The outer end of a flat spiral spring has to be held fast to the plate of a gauge's movement. The spring is bronze strip, 0.1 mm thick and 0.6 mm wide, standing on edge; its middle runs 1 mm behind the plate's rear face, and its straight tail crosses the centre of a 2.5 mm hole in the 2 mm plate. A dial is glued on the plate's front, so nothing may stand proud there. A gear wheel with a radius of 9.7 mm turns 11.8 mm from the hole's centre, and the case's wall is 2.4 mm from that centre. The tail must neither slip nor turn under a spring torque of up to 0.27 N mm. Yearly quantity: 20,000.

A clamp screw would be one more tiny piece to handle, so I use a post with a slit across its end: the tail is laid in and the metal is squeezed shut over it. That calls for a ductile brass, C260, turned from rod and slit with a 0.2 mm saw.

The post is 3 mm across, which leaves 0.6 mm to the wheel's rim and 0.9 mm to the case. It reaches 1.7 mm behind the plate. Once closed, it holds the strip in a pocket of exactly 0.1 by 0.6 mm, with 0.4 mm of metal over its edge.

A 2.53 mm peg presses into the 2.5 mm hole up to the shoulder. At 1.9 mm long it ends just below the plate's front, clear of the dial.

The model, in CadQuery:

```python
"""Hairspring stud. The slit across its end is staked shut round the hairspring's tail.

The plate's rear face is at z = 7.2, and z rises toward the dial.
"""

import cadquery as cq

TIGHT = 0.03
EDGE = 0.2  # broken edges
PLATE_FRONT = 9.2
PLATE_T = 2
PLATE_REAR = PLATE_FRONT - PLATE_T
PEG_D = 2.5
PEG_L = 1.9
WHEEL_Z = 4.5
WHEEL_T = 0.8
LEAD = 0.3
COLLET_L = 1.2
COLLET_Z = WHEEL_Z + WHEEL_T + LEAD
HAIR_T = 0.1
HAIR_W = 0.6
SLIT_W = 0.2
HAIR_Z = COLLET_Z + COLLET_L / 2
STUD_D, STUD_Z = 3, 5.5


def half_section(outline):
    return cq.Workplane("XZ").polyline([(d / 2, z) for d, z in outline]).close()


PEG_OUT = [(PEG_D + TIGHT, PLATE_REAR), (PEG_D + TIGHT, PLATE_REAR + PEG_L - EDGE), (PEG_D - EDGE, PLATE_REAR + PEG_L)]
staked = True

post = half_section(
    [(0, STUD_Z), (STUD_D, STUD_Z), (STUD_D, PLATE_REAR), *PEG_OUT, (0, PLATE_REAR + PEG_L)]
).revolve(360, (0, 0), (0, 1))

slit_w, slit_h = (HAIR_T, HAIR_W) if staked else (SLIT_W, STUD_D)
slit = cq.Workplane("XY", origin=(0, 0, HAIR_Z + HAIR_W / 2 - slit_h / 2)).box(slit_w, 2 * STUD_D, slit_h)

result = post.cut(slit)
```
